A cabinet-mounted servo drive is built on this part, which cools it and carries everything else. Take x from the power module's seat into the drive, y back from the front, z up from the foot. The module, 34 × 85, gives off about 72 W; its M4 screws are at y 64, z 34.2 and 112.2. Eight M3 pillars carry the boards, between y 21 and 145 and z 12 and 156. A 60 × 60 × 15 fan with holes on a 50 square blows on the other side at y 64, z 44.5; with its 6 mm guard it may not stand out past the sink. A 20 × 110 × 6 braking resistor, rated 60 W and with M3 threads 100 apart, needs a place outside the case where the sink cools it. 5 mm holes with grommets let the fan's leads through at y 95.8, z 81 and the resistor's at y 152.1, z 31. A thermistor's M3 screw is at y 96, z 110. M4 earth screws are at y 126, z 6 and, from the front, at x -3.8, z 18. The cabinet's back plate is at y 160, with M5 screws at x 36, z 5.5 and 162.5. The sink may reach 45 mm behind the seat and 190 high. 10,000 a year.

Everything but the holes is the same all the way up, so a 6063-T6 profile, sawn to 168 mm, makes fins, base and mounting leg in one piece. The fins stand upright and help the air rise.

The base is 7.5 thick, which spreads the module's heat and gives the M3 and M4 screws their thread. Eight tall fins are 29 high: 8 × 2 × 29 × 168 gives 0.078 m². They stand beside the fan's stream, and the resistor can add its 60 W to the module's 72 W, so the temperature rise is to be tested at 72 W and at 132 W.

Under the fan the fins are only 8 high. That leaves 21 mm, just the fan and its guard. Two of these fins are 6 thick and take the fan's screws. The last gap holds the resistor, screwed through the rear fin with sunk heads so that the back stays flat. A 4 mm leg reaches past the seat to the M5 screws.

The part in CadQuery (millimetres):

```python
"""Heat sink. Here x runs from the fin tips, so the module's seat is at x = 36.5; y runs back from the front, z up from the foot."""

from math import hypot
import cadquery as cq

CLEAR = {3: 3.4, 4: 4.5, 5: 5.5, 6: 6.6}  # ISO 273
PITCH = {3: 0.5, 4: 0.7, 5: 0.8, 6: 1.0}
PROFILE_R = 0.5
DRIVE_H, SINK_DEPTH, FIN_H, SINK_FACE = 168, 160, 29, 36.5
FRONT_FIN, REAR_FIN, LEG_T, LEG_END = 6.5, 3, 4, 78.5
FIN_TIP, FIN_ROOT, SHORT_TIP, POST_FIN = 2.2, 2.8, 21, 6
TALL_FINS, SHORT_FINS = (16, 26, *(101 + 9.4 * k for k in range(6))), (49, 59, 69, 79)
LEG_HOLE_D, LEG_HOLES = 6, [(72.5, 162.5), (72.5, 5.5)]
FAN_Y = 64
FAN_Z = 44.5
FAN_PITCH = 50
FAN_SCREWS = [(s * FAN_PITCH / 2, s * FAN_PITCH / 2) for s in (-1, 1)]
FAN_THREAD = 9
FAN_LEAD = (95.8, 81)
GROMMET_D = 5
CONTROL_POSTS = [(y, z) for y in (21, 74) for z in (13, 141)]
CASE_POSTS = [(21, 156), (96, 12), (145, 22), (145, 146)]
POLE_PITCH = 7.62
FIRST_POLE = 27.5
TERMINALS = {name: FIRST_POLE + k * POLE_PITCH for k, name in enumerate("L1C L2C R S T B P U V W".split())}
MODULE_AT = (64, TERMINALS["P"])
MODULE_PITCH = 78
MODULE_SCREWS = [(MODULE_AT[0], MODULE_AT[1] + s * MODULE_PITCH / 2) for s in (-1, 1)]
RESISTOR_AT = (17, 95)
RESISTOR_PITCH = 100
RESISTOR_SCREWS = [(RESISTOR_AT[0], RESISTOR_AT[1] + s * RESISTOR_PITCH / 2) for s in (-1, 1)]
RESISTOR_LEAD, SUNK_HEAD, SUNK_BY = (152.1, 31), 6.72, 0.1  # ISO 10642 heads lie below the mounting face
THERMISTOR_AT = (96, 110)
EARTH_FRONT, EARTH_SIDE, EARTH_THREAD = (32.7, 18), (126, 6), 11
SINK_M3 = CONTROL_POSTS + CASE_POSTS + [THERMISTOR_AT]
SINK_M4 = MODULE_SCREWS + [EARTH_SIDE]


def extrusion(points, length):
    """A polygon drawn out along z; a third number in a corner is its radius."""
    body = cq.Workplane("XY").polyline([p[:2] for p in points]).close().extrude(length)
    for r in sorted({p[2] for p in points if len(p) > 2}):
        corners = [p for p in points if p[2:] == (r,)]
        body = (
            body.edges("|Z")
            .filter(lambda e: any(hypot(e.Center().x - p[0], e.Center().y - p[1]) < 1e-4 for p in corners))
            .fillet(r)
        )
    return body


def discs(d, spots, at=0, plane="XY"):
    return cq.Workplane(plane).workplane(offset=at).pushPoints(spots).circle(d / 2)


def sink_outline():
    fins = [(y, 0, FIN_TIP, FIN_ROOT) for y in TALL_FINS] + [(y, SHORT_TIP, FIN_TIP, FIN_ROOT) for y in SHORT_FINS]
    fins += [(FAN_Y + y, SHORT_TIP, POST_FIN, POST_FIN) for y, _ in FAN_SCREWS]
    leg, rear = SINK_DEPTH - LEG_T, SINK_DEPTH - REAR_FIN
    points = [(SINK_FACE, 0, PROFILE_R), (0, 0, PROFILE_R), (0, FRONT_FIN, PROFILE_R), (FIN_H, FRONT_FIN, 1)]
    for y, tip, thin, thick in sorted(fins):
        points += [(FIN_H, y - thick / 2, 1), (tip, y - thin / 2, PROFILE_R), (tip, y + thin / 2, PROFILE_R), (FIN_H, y + thick / 2, 1)]
    return points + [(FIN_H, rear, 1), (0, rear, PROFILE_R), (0, SINK_DEPTH, PROFILE_R), (LEG_END, SINK_DEPTH, PROFILE_R),
                     (LEG_END, leg, PROFILE_R), (SINK_FACE, leg, 0.4)]


p = extrusion(sink_outline(), DRIVE_H)
for d, spots in ((3, SINK_M3), (4, SINK_M4), (GROMMET_D, [FAN_LEAD, RESISTOR_LEAD])):
    p = p.cut(discs(d, spots, SINK_FACE, "YZ").extrude(FIN_H - SINK_FACE - 1))
posts = [(FAN_Y + y, FAN_Z + z) for y, z in FAN_SCREWS]
p = p.cut(discs(3, posts, SHORT_TIP, "YZ").extrude(FAN_THREAD))
p = p.cut(discs(3 - PITCH[3], posts, SHORT_TIP, "YZ").extrude(FAN_THREAD + 3 * PITCH[3]))
p = p.cut(discs(4, [EARTH_FRONT], plane="XZ").extrude(-EARTH_THREAD))
p = p.cut(discs(4 - PITCH[4], [EARTH_FRONT], plane="XZ").extrude(-EARTH_THREAD - 3 * PITCH[4]))
p = p.cut(discs(LEG_HOLE_D, LEG_HOLES, -SINK_DEPTH, "XZ").extrude(LEG_T))
p = (
    p.copyWorkplane(cq.Workplane("ZX", origin=(0, SINK_DEPTH, 0)))
    .pushPoints([(z, x) for x, z in RESISTOR_SCREWS])
    .cskHole(CLEAR[3], SUNK_HEAD + 2 * SUNK_BY, 90, REAR_FIN)
)

result = p
```
